Rear handle of a small metal hand plane, pushed with up to 150 N about 58 mm above its foot. 8,000 a year. Datum: where the fixing rod's axis crosses the flat pad underneath.
- Pad: 24 mm wide with round ends, from 13 mm behind the datum to 66 mm ahead.
- Rod: 5.56 mm, leaning 26° forward. Its nut, 11.1 mm across and 18.6 mm long, bears 88 mm up the axis and must stay reachable from above.
- On the pad: a boss 13 mm across and 11 mm high, centred 1.7 mm ahead, and a nib 6.5 mm across and 4 mm high, 35 mm ahead.
- An adjusting wheel comes back to 61 mm ahead, its axis 33 mm up, where a finger needs 25 mm behind it.
- Stay under 115 mm, and under the blade, which rises rearwards at 45°, 93 mm up at 61 mm ahead.
- Sheds and heated rooms; bare hands.

The hand wants a warm, rounded grip, and the push is modest, so I choose beech, sawn, bored, routed from both sides, sanded and painted. The grain runs across the rod, along the horn and the thin toe, which would otherwise snap off. The price is shrinkage along the rod, which the nut has to follow.

The blank is 24 mm thick, as wide as the pad. Its long edges are rounded to 11.9 mm, so the grip is almost a half round front and back. The 7.9 mm rod bore leaves 8 mm of wood each side, and the 11.5 mm counterbore for the nut leaves 6.2 mm. The front sweeps back to leave about 30 mm behind the wheel at its axis.

Under the foot, a 14.5 mm hole goes over the boss and a 7.1 mm hole over the nib. Both are loose enough for drilled wood that moves; together they limit twisting, while the nut's pull does the holding.

The part in FreeCAD (millimetres):

```python
"""Tote. The brief's datum lies at x = -160.7, y = 0, z = 7; +x is ahead and +z up."""

import math

import FreeCAD as App
import Part
from FreeCAD import Vector

PAD_Z = 7
NIB_STEP = 33.3
TOTE_T, TOTE_ROUND, TOTE_HEEL, TOTE_TOE, HORN = 24, 11.9, -174, -94.5, -159.2
TOTE_BACK = [(TOTE_HEEL, -5), (TOTE_HEEL, 46), (-133, 92.5), (-155, 106.5), (-170, 126)], (75, 17.5, 15)
TOTE_FRONT = [(-91, 105), (-100, 82.5), (-142.5, 22.2), (-102, 17.3), (-80, 5)], (40, 14.5, 25)
TOTE_TOP = [(HORN - 1, 118), (-127.5, 111), (-96, 87.7)]
ROD_X, ROD_LEAN, TOTE_BOSS_X = -160.7, 26, -159  # on the pad
TOTE_NUT_AT = 88
ROD_BORE, NUT_BORE, BOSS_BORE, BOSS_DEPTH, NIB_BORE, NIB_DEPTH = 7.9, 11.5, 14.5, 12, 7.1, 6
ROD_FOOT = Vector(ROD_X, 0, PAD_Z)
TOTE_AXIS = Vector(math.sin(math.radians(ROD_LEAN)), 0, math.cos(math.radians(ROD_LEAN)))
NIB_X = TOTE_BOSS_X + NIB_STEP


def tote_sides():
    """The tote's back and front, run on past its ends."""
    points = TOTE_BACK[0] + TOTE_FRONT[0] + [(TOTE_TOE, -10)]
    points = [Vector(x, -TOTE_T / 2, z) for x, z in points]
    radii = [0, *TOTE_BACK[1], 0, 0, *TOTE_FRONT[1], 0, 0]
    edges = []
    start = points[0]
    for i in range(1, len(points)):
        corner = points[i]
        if radii[i] == 0:
            edges.append(Part.LineSegment(start, corner).toShape())
            start = corner
            continue
        back = (points[i - 1] - corner).normalize()
        ahead = (points[i + 1] - corner).normalize()
        half = back.getAngle(ahead) / 2
        run = radii[i] / math.tan(half)
        middle = corner + (back + ahead).normalize() * (radii[i] / math.sin(half) - radii[i])
        edges.append(Part.LineSegment(start, corner + back * run).toShape())
        edges.append(Part.Arc(corner + back * run, middle, corner + ahead * run).toShape())
        start = corner + ahead * run
    edges.append(Part.LineSegment(start, points[0]).toShape())
    return Part.Face(Part.Wire(edges))


def tote_ends():
    """What lies between the tote's crown and its foot."""
    top = [Vector(x, -TOTE_T, z) for x, z in TOTE_TOP]
    crown = Part.Arc(*top).toShape()
    rest = Part.makePolygon([
        top[2],
        Vector(TOTE_TOE + 1, -TOTE_T, PAD_Z),
        Vector(TOTE_HEEL - 1, -TOTE_T, PAD_Z),
        Vector(TOTE_HEEL - 1, -TOTE_T, TOTE_TOP[0][1]),
        top[0],
    ])
    return Part.Face(Part.Wire([crown] + rest.Edges)).extrude(Vector(0, 2 * TOTE_T, 0))


# round the back and front, but not the long top edge or the edges below the foot
tote = tote_sides().extrude(Vector(0, TOTE_T, 0))
rounded = [
    e for e in tote.Edges
    if abs(e.CenterOfMass.y) > TOTE_T / 2 - 0.01 and e.CenterOfMass.z > 0 and e.Length < 80
]
tote = tote.makeFillet(TOTE_ROUND, rounded).common(tote_ends())

for x, z, way in ((TOTE_TOE, PAD_Z, 1), (HORN, 100, -1)):  # toe and horn are round from above
    middle = x - way * (TOTE_T / 2 + 0.1)
    cylinder = Part.makeCylinder(TOTE_T / 2 + 0.1, 25, Vector(middle, 0, z))
    waste = Part.makeBox(40, 40, 25, Vector(middle + way * 20 - 20, -20, z)).cut(cylinder)
    tote = tote.cut(waste)

rod = Part.makeCylinder(ROD_BORE / 2, 120, ROD_FOOT, TOTE_AXIS)
nut = Part.makeCylinder(NUT_BORE / 2, 30, ROD_FOOT + TOTE_AXIS * TOTE_NUT_AT, TOTE_AXIS)
boss = Part.makeCylinder(BOSS_BORE / 2, BOSS_DEPTH, Vector(TOTE_BOSS_X, 0, PAD_Z))
nib = Part.makeCylinder(NIB_BORE / 2, NIB_DEPTH, Vector(NIB_X, 0, PAD_Z))

result = tote.cut(rod).cut(nut).cut(boss).cut(nib).removeSplitter()
Part.show(result)
```
